A servo's flat lead needs sealing and strain relief where it leaves the case. The lead has three cores side by side, each 1.2 mm across, so it measures 3.6 x 1.2 mm.

The opening is 5.6 mm wide and 3 mm high in a wall 1.15 mm thick. The case splits at mid-height of the opening, so the part is laid in one half and the other half closes on it. Inside, the case floor is level with the opening's lower edge, and there is 8.4 mm of free width. Outside, the underside of the case is 2.6 mm below the opening's centre, and nothing may hang lower.

The lead gets tugged and bent in use, and meets splashes, dust and some grease. The assembler threads it through by hand, from outside. 20,000 a year.

The part must seal on both the case and the lead, so it is moulded in NBR, a rubber that stands grease, round a blade that forms the slot.

The neck is 6.0 x 3.4 mm in a 5.6 x 3 mm opening. Closing the case squeezes it by 0.2 mm a side, which seals it without glue. The slot is 3.4 x 1.0 mm, 0.1 mm a side smaller than the lead, so it grips the cores.

A flange on each side of the wall stops it from being pulled through. Both are 7.6 mm wide. The outer one is 4.4 mm high and stays above the case's underside. The inner one is only 3 mm high, since the floor is level with the opening.

Outside, a sleeve continues to about 6 mm from the wall and spreads the bend of the lead. The slot flares over its last 1.5 mm, where the lead is pushed in.

The part in FreeCAD (millimetres):

```python
"""Grommet. As moulded, along X at its place in the case wall: the case squeezes its neck, and its slot grips the lead."""

from math import radians, tan

import FreeCAD as App
import Part
from FreeCAD import Vector

CASE_L = 40.5
FOOT_WALL = 1.15
DRAFT = 0.5
LID_H = 2.6
SEAM_Z = 23.3
LEAD_IN = 0.3
FLOAT = 0.05
WIRE_D = 1.2
NOTCH_W, NOTCH_H, BOOT_SQUEEZE, LEAD_GRIP = 5.6, 3, 0.2, 0.1  # the last two a side
BOOT_FLANGE_W, BOOT_FLANGE_H, BOOT_FLANGE_T, BOOT_INNER_T, BOOT_END, BOOT_R = 7.6, 4.4, 1.4, 1, 26, 0.8
BOOT_FLARE_L = 1.5
SLOPE = tan(radians(DRAFT))
FOOT_L = CASE_L - 2 * SLOPE * (SEAM_Z - LID_H)
BOOT_WALL = (FOOT_L / 2 - FOOT_WALL, FOOT_L / 2)


def block(start, length, width, height):
    return Part.makeBox(length, width, height, Vector(start, -width / 2, -height / 2))


def lead_slot(x, flare=0):
    r = WIRE_D / 2 + flare - LEAD_GRIP
    y = WIRE_D  # centres of the round ends
    return Part.Wire([
        Part.LineSegment(Vector(x, -y, -r), Vector(x, y, -r)).toShape(),
        Part.Arc(Vector(x, y, -r), Vector(x, y + r, 0), Vector(x, y, r)).toShape(),
        Part.LineSegment(Vector(x, y, r), Vector(x, -y, r)).toShape(),
        Part.Arc(Vector(x, -y, r), Vector(x, -y - r, 0), Vector(x, -y, -r)).toShape(),
    ])


def lead_way():
    """The grommet's slot, flared at the outer end, where the lead is pushed in."""
    start = BOOT_WALL[0] - BOOT_INNER_T
    flare_start = BOOT_END - BOOT_FLARE_L
    way = Part.Face(lead_slot(start)).extrude(Vector(flare_start - start, 0, 0))
    flare = Part.makeLoft([lead_slot(flare_start), lead_slot(BOOT_END, LEAD_IN)], True, True)
    return way.fuse(flare)


(inner, outer), way = BOOT_WALL, lead_way()
grommet = block(inner - FLOAT, FOOT_WALL + FLOAT, NOTCH_W + 2 * BOOT_SQUEEZE, NOTCH_H + 2 * BOOT_SQUEEZE)
parts = []
for start, length, width, height, radius in (
    (inner - BOOT_INNER_T, BOOT_INNER_T - FLOAT, BOOT_FLANGE_W, NOTCH_H, BOOT_R / 2),  # inner flange
    (outer, BOOT_FLANGE_T, BOOT_FLANGE_W, BOOT_FLANGE_H, BOOT_R),
    (outer, BOOT_END - outer, NOTCH_W, NOTCH_H, BOOT_R),
):
    part = block(start, length, width, height)
    parts.append(part.makeFillet(radius, [e for e in part.Edges if e.BoundBox.XLength > length / 2]))
grommet = grommet.multiFuse(parts).removeSplitter().cut(way)

result = grommet
Part.show(result)
```
